All positions are in mm from a datum on the wing's root face, 14 ahead of the leading edge there: aft, outboard, up.
- Closes the outer end of a right wing, and carries a net hook and a position lamp.
- Wing end at 2,070 out: the section runs from 170 to 546 aft, and is 33.5 above and 15 below the datum plane at 235 aft. Its skins are 1.5 thick and end at 461 aft. Behind them hangs an aileron, which ends at 2,066 out; its hinge wire of 3 ends at the tip's face, 468 aft and 5 up. The spars end at 2,040 out, the rear one at 456 aft.
- Hook: a plate 3 thick with two legs, 7 wide and 12 deep, 28 apart. It stands at 362 aft, 2,207 out, 20 up, and points forward and 14° outboard. Its barb lies 55 to 61 ahead of that spot and 21 above it, measured along the hook, and the net's cord has to pass beneath. A 3 × 16 cross pin secures it.
- The net pulls the hook aft with 440 N.
- Lamp holder: plugs in at 478 aft, 2,366 out, 4 down, with a spigot 40 × 14 and 8 deep, whose middle is 4 further forward. A lead of 3 comes from the wing.
- The whole wing may be 2,700 long.
- Weather: rain and sun, −20 to +40 °C.
- Make 40 a year.

The tip tapers in three directions and has to hold a hook. I print it in PA12 and paint it; a formed shell would need separate blocks inside for the hook.

It stands 295 mm out of the wing, and is 321 mm long with its spigot. The leading edge curves back, and the tip droops by 9 mm at its end. The wall is 2.2 mm in the chordwise section; square to the swept leading edge it thins to about 1.3 mm at the hollow's outer end, which can still be printed. A spigot with a 2.5 mm wall reaches 26 mm into the wing and is bonded to both skins.

The hook's 440 N would tear a thin wall. A 10 mm web is therefore left standing under it, which ties upper and lower face together. The hook's legs and foot sit in a slot of 3.3 mm, inside a streamlined swelling, and the cross pin passes through both.

The hook's seat rises 1° forward, which leaves the net's cord 14 mm between the barb and the tip's upper face. A seat that dips 12° would bring the barb within 0.7 mm of that face, and no net cord would get under it. A level seat would leave 13 mm, but the point of the swelling's tail would lie right on the surface; the 1° sinks it 0.9 mm into the wall.

The outermost part is solid. It holds the recess for the lamp's spigot, and a 6 mm channel leads the cable there from the hollow part.

The model, in build123d:

```python
"""Right wing tip. The origin is the brief's datum, but X points forward and Y inboard, so that places aft and outboard are negative. It is drawn as a left tip and mirrored."""

import math
from functools import cache
from build123d import *

BOND = 0.1  # glue line
SHELL = 2.5
WING_SKIN = 1.5
PANEL = 2070
CREST_X = -235
WEDGE_X = -360
SKIN_END = -461
TRAILING_X = -546
HINGE_Z = 5
SKIN_END_HALF = 10.3
LEADING = [(0, -14), (350, -27), (850, -51), (1400, -88), (1870, -141), (2070, -170), (2150, -191), (2215, -226), (2280, -282), (2325, -342), (2355, -402), (2370, -440)]
WING_SIDES = {1: (0.13, 46, 33.5), -1: (0.07, 24, 15)}
TIP_END, TIP_DROOP = 2370, 9
PLATE = 3.04
SPAR_END = 2040
REAR_SPAR_X = -456
TIP_HOOK_AT = (-362, 2207, 20)
TIP_HOOK_YAW = 14
TIP_HOOK_DIP = -1  # rises forward, so that the net's cord passes under the barb and the swelling's tail ends inside the wall
LIGHT_X = -478
HOLDER, HOLDER_HIGH, HOLDER_SEAM, HOLDER_SPIGOT = [(-66, 0), (-58, 7), (-30, 16), (10, 17), (42, 11), (54, 0)], 12, 1.2, (40, 14, 8)
CUT = Mode.SUBTRACT


@cache
def slopes_of(rows):
    gaps = [b[0] - a[0] for a, b in zip(rows, rows[1:])]
    rates = [[(v - u) / h for u, v in zip(a[1:], b[1:])] for a, b, h in zip(rows, rows[1:], gaps)]
    inner = [[3 * (g + h) / ((2 * h + g) / p + (h + 2 * g) / q) if p * q > 0 else 0 for p, q in zip(a, b)] for a, b, g, h in zip(rates, rates[1:], gaps, gaps[1:])]
    return gaps, [rates[0], *inner, rates[-1]]


def table(rows, x):
    """The row at x, on curves that pass through the given rows and never overshoot them."""
    gaps, slopes = slopes_of(tuple(rows))
    if not rows[0][0] <= x <= rows[-1][0]:
        k = 0 if x < rows[0][0] else -1
        return [v + s * (x - rows[k][0]) for v, s in zip(rows[k][1:], slopes[k])]
    k = max(i for i in range(len(gaps)) if rows[i][0] <= x)
    t, h = (x - rows[k][0]) / gaps[k], gaps[k]
    return [(1 + 2 * t) * (1 - t) ** 2 * a + t * (1 - t) ** 2 * h * p + t * t * (3 - 2 * t) * b + t * t * (t - 1) * h * q
            for a, b, p, q in zip(rows[k][1:], rows[k + 1][1:], slopes[k], slopes[k + 1])]


def steps(first, last, count):
    return [first + (last - first) * k / count for k in range(count + 1)]


def chain(*runs):
    """A closed wire. A run of two points is a line, a longer one a spline; lines close the gaps between runs."""
    runs, edges = [[Vector(p) for p in run] for run in runs], []
    for run, following in zip(runs, runs[1:] + runs[:1]):
        if len(run) > 1:
            edges.append(Edge.make_line(*run) if len(run) == 2 else Edge.make_spline(run, parameters=list(range(len(run)))))
        if (run[-1] - following[0]).length > 1e-6:
            edges.append(Edge.make_line(run[-1], following[0]))
    return Wire(edges)


def backward(runs):
    return [run[::-1] for run in runs[::-1]]


def block(x0, x1, y0, y1, z0, z1):
    (x0, x1), (y0, y1), (z0, z1) = sorted((x0, x1)), sorted((y0, y1)), sorted((z0, z1))
    return Solid.make_box(x1 - x0, y1 - y0, z1 - z0, Plane((x0, y0, z0)))


def rod(start, end, d):
    way = Vector(end) - Vector(start)
    return Solid.make_cylinder(d / 2, way.length, Plane(start, z_dir=way))


def bezier(corners, t):
    while len(corners) > 1:
        corners = [a + (b - a) * t for a, b in zip(corners, corners[1:])]
    return corners[0]


def foil(y, side, depth, lead, crest, wedge, end):
    """One side of an aerofoil, so deep under its surface, as runs from the leading edge over the crest and along the flat wedge. crest, wedge and end are (x, height)."""
    lead, crest, wedge, end = (Vector(x, y, side * z) for x, z in ((lead, 0), crest, wedge, end))
    nose = [lead, lead + Vector(0, 0, 0.62 * crest.Z), crest + Vector(0.55 * (lead.X - crest.X), 0, 0), crest]
    back = [crest, crest + Vector((wedge.X - crest.X) / 3, 0, 0), wedge + (wedge - end) * ((crest.X - wedge.X) / 3 / (wedge.X - end.X)), wedge]
    def sunk(corners, t):
        way = (bezier(corners, t + 1e-4) - bezier(corners, t - 1e-4)).normalized()
        return bezier(corners, t) + Vector(-way.Z, 0, way.X) * (side * depth)
    runs = [[sunk(nose, t * (0.5 + 0.5 * t)) for t in steps(0, 1, 12)], [sunk(back, t) for t in steps(0, 1, 5)]]
    runs[0][0], runs[1][0] = lead - Vector(depth, 0, 0), runs[0][-1]
    last = runs[1][-1]
    return runs + [[last, last + (end - wedge) * ((end.X - last.X) / (end.X - wedge.X))]]


def wedge_z(x, side, depth=0.0):
    """The height of the wing's flat rear part."""
    slope = WING_SIDES[side][0]
    return HINGE_Z + side * (SKIN_END_HALF + slope * (x - SKIN_END) - depth * math.hypot(1, slope))


def crest_z(y, side):
    _, root, tip = WING_SIDES[side]
    return root + (tip - root) * y / PANEL


def wing_foil(y, side, depth, end=SKIN_END, at=None):
    at = y if at is None else at
    return foil(y, side, depth, table(LEADING, at)[0], (CREST_X, crest_z(at, side)), (WEDGE_X, side * wedge_z(WEDGE_X, side)), (end, side * wedge_z(end, side)))


def closed_foil(shape, y, depth, tail=(), **sizes):
    """Both sides of an aerofoil; tail gives the points that carry it on behind the skins' end."""
    return chain(*shape(y, 1, depth, **sizes), *[[p] for p in tail], *backward(shape(y, -1, depth, **sizes)))


def prism(wire, way):
    return Solid.extrude(Face(wire), way)


def rounded(x0, x1, y0, y1, r, z=0.0, far_r=None):
    """A rectangle with round corners; far_r is their radius at y0."""
    outline = Face(Wire.make_polygon([(x, y, z) for x, y in ((x0, y0), (x1, y0), (x1, y1), (x0, y1))]))
    for y, radius in ((y0, far_r or r), (y1, r)):
        outline = outline.fillet_2d(radius, [v for v in outline.vertices() if abs(v.Y - y) < 1e-6])
    return outline.outer_wire()


def centred(long, wide, r, x=0.0, z=0.0, grow=0.0):
    return rounded(x - long / 2 - grow, x + long / 2 + grow, -wide / 2 - grow, wide / 2 + grow, r + grow, z)


def facing(at, way, x=None):
    return Plane(at, x_dir=x, z_dir=way).location


HOOK_LEGS_X = (-20, 8)
HOOK_LEG = (7, 12)
HOOK_REAR, HOOK_THROAT = HOOK_LEGS_X[0] - HOOK_LEG[0] / 2, (14, 11)
HOOK_PIN_D = 3
HOOK_PIN_LONG = 16
HOOK_PINS = [(x, -SHELL - 2 * BOND - PLATE - HOOK_PIN_D / 2) for x in HOOK_LEGS_X] + [(-4, 8)]  # only the last is used here: the cross pin through hook and swelling


def spindle(rows):
    """A smooth body of revolution about X through (x, radius)."""
    return Solid.revolve(Face(chain([(x, r, 0) for x, r in rows])), 360, Axis.X)


def hook_foot():
    return Rot(X=180) * spindle([(-54, 0), (-45, 6), (-24, 13), (-4, 16), (14, 12), (23, 0)])


def hook_slot():
    across = (-PLATE / 2 - 0.15, PLATE / 2 + 0.15)
    legs = [block(x - HOOK_LEG[0] / 2 - 0.15, x + HOOK_LEG[0] / 2 + 0.15, *across, -HOOK_LEG[1] - 0.3, 1) for x in HOOK_LEGS_X]
    return block(HOOK_REAR - 0.15, HOOK_THROAT[0] + 0.15, *across, -BOND, 30).fuse(block(0, 40, *across, HOOK_THROAT[1] - 0.4, 30), *legs)


RIB_INSET = WING_SKIN + BOND


def tip_section(y, depth=0.0):
    """The section at the panel's end, shrunk toward the trailing edge and drooped."""
    t, lead = max(y - PANEL, 0) / (TIP_END - PANEL), table(LEADING, PANEL)[0]
    rear = TRAILING_X + 8 * t
    k = (table(LEADING, y)[0] - rear) / (lead - TRAILING_X)
    squeeze = lambda p: (rear + (p.X - TRAILING_X) * k, y, HINGE_Z + (p.Z - HINGE_Z) * (0.22 + 0.78 * k) - TIP_DROOP * t * t)
    upper, lower = ([[squeeze(p) for p in run] for run in wing_foil(PANEL, side, depth / k)] for side in (1, -1))
    tail = [[(rear, y, HINGE_Z + way * 0.8 - TIP_DROOP * t * t)]
            for way in (1, -1)] if not depth else [[(rear + 30, y, HINGE_Z + way * 0.6 - TIP_DROOP * t * t)] for way in (1, -1)]
    return chain(*upper, *tail, *backward(lower))


LIGHT_LEAD = (-440, 2290, HINGE_Z - 3)
LIGHT = facing((LIGHT_X, TIP_END + 8, HINGE_Z - TIP_DROOP), (0, 1, 0), (1, 0, 0))
HOLDER_JOINT = LIGHT * Pos(Z=-HOLDER_HIGH)
TIP_HOOK = Pos(*TIP_HOOK_AT) * Rot(Z=TIP_HOOK_YAW) * Rot(Y=TIP_HOOK_DIP)


def holder_spigot(grow=0.0):
    long, wide, deep = HOLDER_SPIGOT
    return prism(centred(long, wide, 5, 4, 1, grow), (0, 0, -1 - deep - grow))


@cache
def make_left_wing_tip():
    with BuildPart() as tip:
        add(Solid.make_loft([tip_section(y) for y in (PANEL + BOND, 2110, 2150, 2190, 2225, 2258, 2286, 2310, 2332, 2350, 2362, TIP_END)]))
        add(Solid.make_loft([closed_foil(wing_foil, y, RIB_INSET, end=REAR_SPAR_X, at=PANEL + 1) for y in (SPAR_END + 4, PANEL + 1)]))
        add(HOLDER_JOINT * Rot(X=-110) * spindle(HOLDER))
        web = TIP_HOOK * block(-45, 30, -5, 5, -60, 30)  # ties the hook to both faces
        add(Solid.make_loft([tip_section(y, 2.2) for y in (PANEL + 4, 2110, 2150, 2185, 2215, 2245, 2275, 2300)]).cut(web), mode=CUT)
        add(Solid.make_loft([closed_foil(wing_foil, y, RIB_INSET + 2.5, end=REAR_SPAR_X + 14, at=PANEL + 10) for y in (SPAR_END, PANEL + 8)]), mode=CUT)
        add(TIP_HOOK * (Rot(X=90) * hook_foot()))
        add(TIP_HOOK * hook_slot(), mode=CUT)
        add(TIP_HOOK * Pos(HOOK_PINS[2][0], 0, HOOK_PINS[2][1]) * rod((0, -HOOK_PIN_LONG / 2 - 0.2, 0), (0, 30, 0), HOOK_PIN_D + 0.2), mode=CUT)
        add([HOLDER_JOINT * block(-90, 90, -30, 30, -HOLDER_SEAM, 30), HOLDER_JOINT * holder_spigot(BOND)], mode=CUT)
        add(rod(LIGHT.position, LIGHT_LEAD, 6), mode=CUT)  # the light's lead
    return tip.part


part = make_left_wing_tip()

with BuildPart() as twin:
    add(part.mirror(Plane.XZ))

result = twin.part
```
